The seed spreader under a farm drone has an electrical room that needs a cover. It must keep out fertiliser dust and hose water, and lift off upward for service. Heights are from the underside of the room's floor.

- Floor: a disc 251 mm across and 3 thick, with soft foam 2.1 thick round its edge.
- Four M4 tapped posts end at a height of 37.5, on a 132 mm circle, at -15, 75, 165 and 255 degrees. Angles run anticlockwise seen from above, and the front is at -90.
- A 115 mm neck rises through the middle. It carries an O-ring, 117.4 mm over its outside, in a groove from 39.5 to 43.5. The hopper begins at 45.
- Inside, a circuit board reaches a radius of 117 up to a height of 11. A sensor and its lead reach a radius of 91 at 27, and loose leads rise to 32 within a radius of 90.
- A 12 mm panel socket faces the front, and its cable comes from above.
- 300 a year, in full sun.

A thin dome with one open side suits vacuum forming, and ASA stands up to sun. The wall is 2 mm, and 300 a year needs only a simple form.

The outside is 258 across at the hem, which leaves about 254 inside. The floor's foam measures 255.2, so it is squeezed all round. The dome then steps in over the board and leads to a flat top that rests on the four posts.

A bare 2 mm edge would be a poor seat for the O-ring. The top is therefore formed up into a boss and trimmed to a lip 4 high, bored to 116. That squeezes the ring by 0.7 a side. The formed curve below the lip gives a 20 degree lead-in, so the ring is not cut as the shell is pushed down.

The front slope looks up at 46 degrees and has the socket's 12 mm hole, so the cable meets it without a sharp bend.

The model, in CadQuery:

```python
"""Spreader shell. The underside of the room's floor is at z = 219, and the front faces -y."""

import math
import cadquery as cq

M4_CLEAR = 4.5
SHELL_WALL = 2
SHELL = [(129, 220), (128, 231), (112, 246.5), (76, 258.5)]  # radius, height of its outside
SHELL_HOLE = 116
SOCKET_HOLE = 12
LIP_H, LIP_LEAD_ANGLE, LIP_LEAD_L = 4, 20, 2.5  # a lip formed on the shell gives the neck's O-ring its seat, and a lead-in to ISO 3601-2
LIP_KNEE, LIP_DRAFT = 1.3, 3  # the boss that it is trimmed from
SERVO_ANGLE = -60
THROAT_PCD = 132


def sin(angle):
    return math.sin(math.radians(angle))


def cos(angle):
    return math.cos(math.radians(angle))


def tan(angle):
    return math.tan(math.radians(angle))


SOCKET_SLOPE = math.degrees(math.atan2(SHELL[1][0] - SHELL[2][0], SHELL[2][1] - SHELL[1][1]))
SOCKET_PLACE = cq.Plane(
    origin=(0, -(SHELL[1][0] + SHELL[2][0]) / 2, (SHELL[1][1] + SHELL[2][1]) / 2),
    xDir=(1, 0, 0),
    normal=(0, -cos(SOCKET_SLOPE), sin(SOCKET_SLOPE)),
)
SHELL_TOP = SHELL[-1][1]
LIP_FOOT_R = SHELL_HOLE / 2 + LIP_LEAD_L * tan(LIP_LEAD_ANGLE) + SHELL_WALL * tan((90 - LIP_LEAD_ANGLE) / 2)
LIP_KNEE_R = LIP_FOOT_R - LIP_KNEE * tan(LIP_LEAD_ANGLE)
LIP = [
    (LIP_FOOT_R, SHELL_TOP),
    (LIP_KNEE_R, SHELL_TOP + LIP_KNEE),
    (LIP_KNEE_R - (LIP_H - LIP_KNEE) * tan(LIP_DRAFT), SHELL_TOP + LIP_H),
]

# half section of the outside, run on 10 below the rim
(r0, z0), (r1, z1) = SHELL[:2]
foot_r = r0 + (r0 - r1) / (z1 - z0) * 10
side = [(0, z0 - 10), (foot_r, z0 - 10), *SHELL[1:], *LIP, (0, SHELL_TOP + LIP_H)]
profile = cq.Wire.makePolygon([cq.Vector(r, 0, z) for r, z in side], close=True)
profile = profile.fillet2D(6, [v for v in profile.Vertices() if v.Z > z0 and v.X > THROAT_PCD / 2])

outside = cq.Workplane("XZ").add(profile).toPending().revolve(360, (0, 0, 0), (0, 1, 0))
inside = (
    cq.Workplane("XZ")
    .add(profile)
    .toPending()
    .offset2D(-SHELL_WALL)
    .revolve(360, (0, 0, 0), (0, 1, 0))
)

# the bore goes through the full height, and the rim is trimmed level
bore = cq.Workplane("XY").circle(SHELL_HOLE / 2).extrude(SHELL_TOP + 2 * LIP_H)
below_rim = cq.Workplane("XY", origin=(0, 0, z0 - 20)).circle(2 * r0).extrude(20)

throat_screws = (
    cq.Workplane("XY", origin=(0, 0, SHELL_TOP - SHELL_WALL))
    .polarArray(THROAT_PCD / 2, SERVO_ANGLE + 45, 360, 4)
    .circle(M4_CLEAR / 2)
    .extrude(SHELL_WALL)
)
socket = (
    cq.Workplane(SOCKET_PLACE)
    .workplane(offset=-2 * SHELL_WALL)
    .circle(SOCKET_HOLE / 2)
    .extrude(3 * SHELL_WALL)
)

result = outside.cut(inside).cut(bore).cut(below_rim).cut(throat_screws).cut(socket)
```
